Twelve of these go into each relay socket, 2.4 million a year. Ten press a flat relay blade against a brass conductor, and two a protection module's pin of the same thickness, each with 3 to 6 N, through many relay changes.

Take the centre of the blade's slot on the relay's seating face as datum, z into the socket and y away from the conductor. The conductor is 2.8 mm wide. Its flat face lies at y -0.25, from z 2.8 to 12.3. The blade, 2.6 x 0.5 mm, slides along that face to z 6.4; on entry it may sit up to 0.25 mm off centre. The part must be fixed to the conductor's face beyond the blade, and both sides of the joint can be reached before assembly. The moulded cell leaves 3.15 mm square about the datum axis at its open end, z 11.8, and narrows to 2.97 mm at its floor, z 1.2.

The current may pass straight from blade to conductor. Ambient reaches 55 °C.

The conductor carries the current, so this part is free to be a spring: a leaf of phosphor bronze, 0.4 x 2.8 mm, stamped, bent and spot welded.

A flat lap of 2.6 mm at the top gives the weld its place, clear of the blade's tip. Below it the leaf steps out, then leans back by 9° to a knee at z 3.05. There it stands 0.15 mm from the conductor, so the blade moves it 0.35 mm. Over 7 mm of free length that makes 3 x 110,000 x 0.0149 x 0.35 / 7³ = 5 N, a little less as the lap gives. The stress at the lap is 5 x 7 / 0.075 = 470 MPa, which calls for a spring temper.

The tip flares by 25° and leaves a mouth of 0.8 mm, which takes a blade that enters off centre toward the leaf. Inside radii are 0.8 mm, twice the thickness, so the hard strip bends without cracking.

The part in FreeCAD (millimetres):

```python
"""Contact. Leaf that presses a blade on the conductor; its flat lap is spot welded to the conductor's face."""

from math import cos, radians, sin, tan

import FreeCAD as App
import Part
from FreeCAD import Vector

BLADE_T = 0.5
STRIP_W = 2.8
JAW_T, JAW_R, JAW_LEAN, JAW_FLARE, JAW_LIP = 0.4, 0.8, 9, 25, 1.6
JAW_KNEE, JAW_BACK, JAW_TOP, LAP = 3.05, 8, 12.3, 2.6  # heights from the relay's seating face, and the flat lap for the weld
JAW_GAP = 0.15  # free; a blade springs the jaw open to 0.5 with about 4 N


def jaw_path(top):
    """Middle line (y, z) of a sprung jaw about its blade's slot: it leans toward the conductor and flares at its tip."""
    lean, flare = radians(JAW_LEAN), radians(JAW_FLARE)
    rounding = (JAW_R + JAW_T / 2) * (cos((flare - lean) / 2) / cos((flare + lean) / 2) - 1)
    y = JAW_GAP + (JAW_T - BLADE_T) / 2 - rounding
    return [(y + (top - JAW_KNEE) * tan(lean), top), (y, JAW_KNEE), (y + JAW_LIP * sin(flare), JAW_KNEE - JAW_LIP * cos(flare))]


def contact_path():
    y = (JAW_T - BLADE_T) / 2
    return [(y, JAW_TOP), (y, JAW_TOP - LAP - JAW_T), *jaw_path(JAW_BACK)]


def sheet_side(path, radius, distance):
    """Lines and arcs at a distance to the right of a path (y, z) whose corners are rounded to the radius."""
    points = [Vector(0, y, z) for y, z in path]
    normals = [(b - a).normalize().cross(Vector(1, 0, 0)) for a, b in zip(points, points[1:])]
    side = []
    start = points[0] + normals[0] * distance
    for corner, n1, n2 in zip(points[1:-1], normals, normals[1:]):
        middle = (n1 + n2).normalize()
        turn = 1 if n1.cross(n2).x < 0 else -1  # 1 bends to the right
        center = corner + middle * (turn * radius / middle.dot(n1))
        reach = distance - turn * radius
        a, b, c = [center + n * reach for n in (n1, middle, n2)]
        side += [Part.LineSegment(start, a), Part.Arc(a, b, c)]
        start = c
    side.append(Part.LineSegment(start, points[-1] + normals[-1] * distance))
    return side


path = contact_path()
thickness = JAW_T
radius = JAW_R
width = STRIP_W

front = sheet_side(path, radius + thickness / 2, thickness / 2)
back = sheet_side(path[::-1], radius + thickness / 2, thickness / 2)
tip = Part.LineSegment(front[-1].EndPoint, back[0].StartPoint)
top = Part.LineSegment(back[-1].EndPoint, front[0].StartPoint)
outline = Part.Wire([g.toShape() for g in [*front, tip, *back, top]])

profile = Part.Face(outline)
profile.translate(Vector(-width / 2, 0, 0))
result = profile.extrude(Vector(width, 0, 0))
Part.show(result)
```
